Design the innermost of three concentric shafts in a robot's forearm. It takes the drive for the last wrist axis from a gear at the elbow to the wrist. Distances are from the rear face of its only bearing, positive toward the wrist.

- Gear hub: bore 15, from −32 to 0, with a keyway for a 5 x 5 x 14 key; pressed on from behind and secured there by a 15 mm circlip.
- Bearing: 17 x 40 x 17.5, from 0 to 17.5, also fitted from behind.
- Wrist: a splined socket, module 0.8, 20 teeth, mouth at 859, 19 deep. The wrist slides on at assembly, and the joint must let the shaft grow with heat.
- Between them the shaft runs inside a tube of 25 bore, which turns at another speed.
- Torque 35 N m at peak; speed up to 2,200 rpm, clear of whirling.

Speed settles the middle of this shaft and torque its ends. Over about 860 mm between bearing and spline, a solid 22 mm bar whirls near 3,600 rpm, well above the 2,200 it runs at. It still leaves 1.5 mm all round in the 25 mm tube.

The diameters rise from the rear, 15, 17, then 22, so bearing and gear both go on from behind, and the 22 mm shoulder locates the bearing. The keyed stub is the weakest section: taken as a 12 mm round, 35 N m gives about 103 MPa. 42CrMo4 bears that with room for reversals.

In front, the spline's teeth are 17 mm long and slide freely in the socket, so heat moves the shaft without loading the bearing. A neck of 13.8 mm, 12 mm long, lets the hob run out.

It is turned from bright bar at both ends only, with the seats ground.

The part in CadQuery (millimetres):

```python
"""T shaft. It spans 860 mm and would whirl at 3,600 rpm; its top speed is 2,200.
Z points toward the wrist, and the bearing's rear face lies at z = 198"""

import math
import cadquery as cq

SEAT_FIT = 0.01
FINE_BACKLASH = 0.02  # splines and lapped mitre gears
HOB_ROOM = 12
GEAR_PLANE = {"T": 166, "B": 188, "R": 222}
T_SHAFT = dict(d=22, seat=17, stub=15, start=163, bearing=(198, 215.5), key=181, spline=(0.8, 20, 17), end=1073)
SMALL_KEY = (5, 5, 14, 3)


def flank(module, teeth, backlash, steps=2):
    """(radius, half angle) of an involute tooth, from root to tip."""
    pitch, pressure = module * teeth / 2, math.radians(20)
    base, root, tip = pitch * math.cos(pressure), pitch - 1.25 * module, pitch + module
    involute = lambda a: math.tan(a) - a
    half = lambda r: (math.pi * module / 2 - backlash) / (2 * pitch) + involute(pressure) - involute(math.acos(min(base / r, 1)))
    low = max(base, root)
    return [(r, half(r)) for r in (root, *[low + (tip - low) * k / steps for k in range(steps + 1)])]


def teeth_cutter(module, teeth, start, end, backlash):
    """The gaps that are hobbed into a blank that is turned to the tip circle."""
    polar = lambda r, a: (r * math.cos(a), r * math.sin(a))
    side, step = flank(module, teeth, backlash * module), 2 * math.pi / teeth
    rim = cq.Workplane("XY", origin=(0, 0, start)).circle(module * (teeth / 2 + 2))
    for k in range(teeth):
        up, down = [polar(r, k * step - a) for r, a in side], [polar(r, k * step + a) for r, a in side]
        rim = rim.lineTo(*up[0]) if k else rim.moveTo(*up[0])
        rim = (
            rim.lineTo(*up[1])
            .threePointArc(up[2], up[3])
            .lineTo(*down[3])
            .threePointArc(down[2], down[1])
            .lineTo(*down[0])
        )
    return rim.close().extrude(end - start)


STUB_D = T_SHAFT["stub"] + SEAT_FIT  # the T drive's hubs hold 80 N m by their fit; its peak is 35
CLIP_GROOVE = (14.3, 1.1)  # DIN 471, 15 mm
CHAMFER = 0.5

module, teeth, spline_length = T_SHAFT["spline"]
start, end = T_SHAFT["start"], T_SHAFT["end"]
teeth_start = end - spline_length
neck_start = teeth_start - HOB_ROOM  # the hob runs out in the neck
neck, tip = module * (teeth - 2.75) / 2, module * (teeth + 2) / 2
stub, seat, front = STUB_D / 2, (T_SHAFT["seat"] + SEAT_FIT) / 2, T_SHAFT["d"] / 2
groove, groove_end = CLIP_GROOVE[0] / 2, GEAR_PLANE["T"]
groove_start = groove_end - CLIP_GROOVE[1]
shoulder, bearing_end = T_SHAFT["bearing"]

shaft = (
    cq.Workplane("XZ")
    .polyline([
        (0, start),
        (stub - CHAMFER, start),
        (stub, start + CHAMFER),
        (stub, groove_start),
        (groove, groove_start),
        (groove, groove_end),
        (stub, groove_end),
        (stub, shoulder),
        (seat, shoulder),
        (seat, bearing_end),
        (front, bearing_end),
        (front, neck_start),
        (neck, neck_start),
        (neck, teeth_start),
        (tip, teeth_start),
        (tip, end - CHAMFER),
        (tip - CHAMFER, end),
        (0, end),
    ])
    .close()
    .revolve(360, (0, 0, 0), (0, 1, 0))
)

width, _, length, depth = SMALL_KEY
d = T_SHAFT["stub"]
keyseat = (
    cq.Workplane("YZ", origin=(d / 2 - depth, 0, T_SHAFT["key"]))
    .slot2D(length, width, 90)
    .extrude(d / 2 + depth)
)

result = shaft.cut(keyseat).cut(teeth_cutter(module, teeth, teeth_start, end, FINE_BACKLASH))
```
